Each throwing head of a ball robot tilts between two uprights on a flat lid. This is the left one; 3,000 a year.

Datum: the tilt axis at the upright's inner face; u rearward, v up, w outward.

- Lid surface at v −74, with 3.2 mm holes from below at u 71 and 91, w 3.75.
- Pivot stud: 8 mm. A friction washer, 29 to 36 mm across, presses on the inner face. A clamping knob or M6 nut presses at w 14.
- A 6 mm peg on the head, 11 mm from the axis and 2.5 mm into the upright, points along the throw. It must be stopped at 10° down and 40° up.
- Trim plate, 0.8 mm thick, outside, with corners at (100, −71.5), (37, −16.5), (30, −23), (66, −71.5).
- Head with uprights: 12 N, centred 60 mm ahead of the axis, shared by two uprights.
- Stay within 20 mm of w 0.

The head hangs well ahead of the foot, and a clamp squeezes the pivot, so I want a stiff plastic that creeps little: nylon with 30% glass, moulded.

The upright is a leaning arm 8.5 mm thick, hollow on its inner side with 2.5 mm walls, so it is stiff without thick sections that sink. At the pivot it grows into a 38 mm boss, 14 thick. The boss's rim, from 15 mm radius outward, takes the friction washer. A core guides the stud. Its hole is 8.3 mm wide at the outer face, and the M6 nut only 10 mm across flats, so by itself the nut would bear on a lip under 1 mm wide and could dig in. An M6 washer, 12 mm across and 1.6 mm thick, therefore goes under the nut. It bears on a ring 1.85 mm wide, and the nut sits at w 15.6.

Inside the boss four ribs join core and rim. Two of them, 3.4 mm wide, stand where the peg ends its travel, so the stops cost no extra piece.

The foot is 44 mm long. The head's moment about its front edge is 12 N × 122 mm, half for each upright, which pulls the rear screw with about 23 N. Two thread-forming screws in 8.5 mm deep holes hold that. A 0.4 mm recess outside places the trim.

CAD program (CadQuery, mm):

```python
"""Left cheek, the mirror image of the right one. Here x = u - 85, y = v + 976 and z = -w."""

import math
import cadquery as cq

WALL, DRAFT, RIB_DRAFT = 2.5, 1, 0.5  # mouldings
PILOT = {2.2: 1.7, 2.9: 2.3, 3.5: 2.8}  # for thread-forming screws
LID_TOP = 902
PIVOT = (-85, 976)
TILT_LOW = -10
TILT_HIGH = 40
PEG_R = 11
TILT_PEG = 6
STOP_RIB = 3.4
CHEEK_T = 8.5
CHEEK_BOSS_T = 14
CHEEK_R = 19
CHEEK_FOOT = (21, -23)
CHEEK_SCREWS = (6, -14)
TRIM = [(15, 904.5, 1.5), (-48, 959.5, 3), (-55, 953, 3), (-19, 904.5, 2)]
STUD_D = 8


def lean(height, degrees=DRAFT):
    """How far a drafted wall moves over its height."""
    return abs(height) * math.tan(math.radians(degrees))


def at_pivot(z):
    return cq.Workplane("XY", origin=(PIVOT[0], PIVOT[1], z))


def cheek_plan():
    rear, front = CHEEK_FOOT
    return cq.Workplane("XY").polyline([
        (rear + 3, LID_TOP - 3),
        (PIVOT[0] + 10, PIVOT[1] + 12),
        (PIVOT[0] + 3, PIVOT[1] - 6),
        (front + 2.5, LID_TOP - 3),
    ]).close()


def make_right_cheek():
    """The right one, before mirroring: z runs outward from its inner face. A slide forms its sole and screw holes."""
    stop = math.degrees(math.asin(((TILT_PEG + STOP_RIB) / 2 - lean(CHEEK_BOSS_T, RIB_DRAFT)) / PEG_R))
    boss = at_pivot(0).circle(CHEEK_R).extrude(CHEEK_BOSS_T, taper=DRAFT).faces(">Z").edges().fillet(1)
    part = cheek_plan().extrude(CHEEK_T, taper=DRAFT).union(boss)

    # hollow on the inner side
    top = cq.Workplane("XY", origin=(0, LID_TOP, CHEEK_T))
    foot = top.center(0, (WALL - 9) / 2).rect(80, WALL + 9).extrude(-CHEEK_T, taper=DRAFT)
    screw_posts = top.pushPoints([(x, 0) for x in CHEEK_SCREWS]).rect(7, 22).extrude(-CHEEK_T, taper=DRAFT)
    hollow = (
        cheek_plan().offset2D(-WALL, "intersection").extrude(CHEEK_T - WALL, taper=DRAFT)
        .cut(foot)
        .cut(screw_posts)
        .cut(at_pivot(CHEEK_T).circle(CHEEK_R).extrude(-CHEEK_T, taper=DRAFT))
    )
    part = part.cut(hollow)

    pocket = (
        at_pivot(0).circle(CHEEK_R - 4).extrude(CHEEK_BOSS_T - 3.5, taper=DRAFT)
        .cut(at_pivot(CHEEK_BOSS_T).circle(STUD_D / 2 + 3).extrude(-CHEEK_BOSS_T, taper=DRAFT))
    )
    for turn, w in ((180 - TILT_LOW + stop, STOP_RIB), (180 - TILT_HIGH - stop, STOP_RIB), (40, 2.3), (-70, 2.3)):  # the first two ribs end the tilt
        rib = (
            at_pivot(CHEEK_BOSS_T)
            .transformed(rotate=(0, 0, turn))
            .center(CHEEK_R / 2, 0)
            .rect(CHEEK_R, w)
            .extrude(-CHEEK_BOSS_T, taper=RIB_DRAFT)
        )
        pocket = pocket.cut(rib)
    part = part.cut(pocket)

    # shallow recess for the trim, with 0.2 of play all round
    trim = (
        cq.Workplane("XY", origin=(0, 0, CHEEK_T - 0.4))
        .polyline([(x, y) for x, y, r in TRIM]).close()
        .offset2D(0.2, "intersection")
        .extrude(2)
    )
    for x, y, r in TRIM:
        trim = trim.edges("|Z").edges(cq.selectors.NearestToPointSelector((x, y, CHEEK_T + 0.6))).fillet(r + 0.2)
    part = part.cut(trim)

    # an M6 nut takes a washer over its wide mouth
    stud_hole = (
        at_pivot(CHEEK_BOSS_T)
        .circle((STUD_D + 0.05) / 2 + lean(CHEEK_BOSS_T, RIB_DRAFT))
        .extrude(-CHEEK_BOSS_T, taper=RIB_DRAFT)
    )
    part = part.cut(stud_hole)

    below = cq.Workplane("XY", origin=(0, LID_TOP - 5, -1)).rect(100, 10).extrude(CHEEK_BOSS_T + 1)
    screw_holes = (
        cq.Workplane("XZ", origin=(0, LID_TOP, 0))
        .pushPoints([(x, CHEEK_T / 2 - 0.5) for x in CHEEK_SCREWS])
        .circle(PILOT[2.9] / 2)
        .extrude(-8.5)
    )
    return part.cut(below).cut(screw_holes)


result = make_right_cheek().mirror("XY")
```
